Please close the plain end of a 52 mm wide steel power strip. No cord passes here, but the unit may be stood on this end, so expect 60 N and knocks. The plate must also be earthed through the cover.

Take x inward from the end, z up from the back and y from mid-width.

- The cover's back stops at x = 12.2 and has its inner face at z = 1.2, flat within y = ±22.2. Two M3 screws come up through it at x = 19.5, y = ±12, and an M6 earth stud at x = 32, y = 7.
- The cover's side has its inner face at y = -24.8 and starts at z = 27.5. M3 screws pass it at x = 9.5, z = 47 and 82.
- The front channel's face has its underside at z = 108.8. A lip hangs from it to z = 97 along the cover's side. Opposite, the channel's own side has its inner face at y = 24.8 and comes down to z = 27.5; the bend between face and side has an inner radius of 1.2.

Yearly need: 4,000.

The cover's back ends short of the strip's end, so a flat plate would leave a gap below z = 27.5. This plate steps in 10 mm there and ends in a foot on the cover's back. It is one piece of 2 mm DC01, turret-punched, folded, deburred and powder coated, with the foot masked.

Four M3 screws share the 60 N, 15 N each, so knocks set the thickness rather than the load. The 2 mm sheet also gives formed collars with 3.1 mm of thread, so the screws need no nuts.

The foot is 44 mm wide and so clears the cover's inner bends. A 15 mm flange lies along the cover's side and stops at z = 96.8, just under the channel's lip. Where it meets the ledge, a 2.5 mm relief keeps the two bends apart.

The earth stud passes a 6.6 mm hole in the foot, and its nut clamps bare steel to bare steel.

CAD program (CadQuery, mm):

```python
"""End plate."""

import cadquery as cq

WIDTH = 52
FACE_Z = 110
RIM_Z = 27.5
T, R, GAP = 1.2, 1.2, 0.2  # sheet, inner bend radius, play for the coat
PLATE_T = 2  # the end plate takes knocks
NEST = WIDTH / 2 - T - GAP  # half width of what lies between the sides
TAIL_X = 10
LIP_Z = 97
TAB, TAB_HOLE, FOOT, FOOT_W, FOOT_Y, RELIEF = 15, 9.5, 30, 44, 12, 2.5  # flanges of the end plates
STUD_HOLE = 6.6
FOOT_STUD = (22, 7)
END_TAPS = (47, 82)
COLLAR_H = 1.1
UP = (True, True, False)
NEAR = -1


def folded(sheet, inner, outer, t=T, r=R):
    """The sheet with its bends rounded, given the middles of their inner and outer edges."""
    for corners, radius in ((inner, r), (outer, r + t)):
        for corner in corners:
            sheet = sheet.edges(cq.selectors.NearestToPointSelector(corner)).fillet(radius)
    return sheet


def tapped_collars(body, plane, places, d=3, t=T):
    """Collars that rise from the plane through the sheet, with their holes."""
    collars = plane.pushPoints(places).circle((d + t) / 2).extrude(t + COLLAR_H)
    holes = plane.pushPoints(places).circle(d / 2).extrude(t + COLLAR_H)
    return body.union(collars).cut(holes)


def plate_section(step, ledge):
    """End wall, ledge, lower wall and foot."""
    top = FACE_Z - T - GAP
    return [
        (0, top),
        (0, ledge),
        (step, ledge),
        (step, T),
        (step + FOOT, T),
        (step + FOOT, T + PLATE_T),
        (step + PLATE_T, T + PLATE_T),
        (step + PLATE_T, ledge + PLATE_T),
        (PLATE_T, ledge + PLATE_T),
        (PLATE_T, top),
    ]


def plate_flange(way):
    return [
        (0, 0),
        (0, way * NEST),
        (TAB, way * NEST),
        (TAB, way * (NEST - PLATE_T)),
        (PLATE_T, way * (NEST - PLATE_T)),
        (PLATE_T, 0),
    ]


def flange_span(ledge):
    return ledge + PLATE_T + R + RELIEF, LIP_Z - GAP


step = TAIL_X
ledge = RIM_Z
taps = END_TAPS
way = NEAR

(low, high), bend = flange_span(ledge), PLATE_T + R

plate = folded(
    cq.Workplane("XZ", origin=(0, NEST, 0)).polyline(plate_section(step, ledge)).close().extrude(2 * NEST),
    inner=[(PLATE_T, 0, ledge + PLATE_T), (step, 0, ledge), (step + PLATE_T, 0, T + PLATE_T)],
    outer=[(0, 0, ledge), (step + PLATE_T, 0, ledge + PLATE_T), (step, 0, T)],
    t=PLATE_T,
)
plate = plate.cut(
    cq.Workplane("XY", origin=(0, way * NEST, low - RELIEF)).box(2 * PLATE_T, 2 * bend, FACE_Z, centered=UP)
)
plate = plate.cut(
    cq.Workplane("XY", origin=(0, -way * NEST, FACE_Z - T - R)).box(2 * PLATE_T, 2 * R, FACE_Z, centered=UP)
)
plate = plate.cut(
    cq.Workplane("XY")
    .pushPoints([(step, -NEST), (step, NEST)])
    .box(2 * FOOT, 2 * NEST - FOOT_W, T + bend, centered=UP)
)

middle = (low + high) / 2
flange = folded(
    cq.Workplane("XY", origin=(0, 0, low)).polyline(plate_flange(way)).close().extrude(high - low),
    inner=[(PLATE_T, way * (NEST - PLATE_T), middle)],
    outer=[(0, way * NEST, middle)],
    t=PLATE_T,
)
plate = plate.union(flange)

tab_face = cq.Workplane("ZX", origin=(0, way * NEST, 0))
foot_face = cq.Workplane("XY", origin=(step, 0, T))
plate = tapped_collars(plate, tab_face, [(z, TAB_HOLE) for z in taps], t=PLATE_T)
plate = tapped_collars(plate, foot_face, [(TAB_HOLE, s * FOOT_Y) for s in (-1, 1)], t=PLATE_T)

# the earth stud's nut draws the bare foot onto the bare cover
plate = plate.cut(foot_face.pushPoints([FOOT_STUD]).circle(STUD_HOLE / 2).extrude(PLATE_T))

result = plate
```
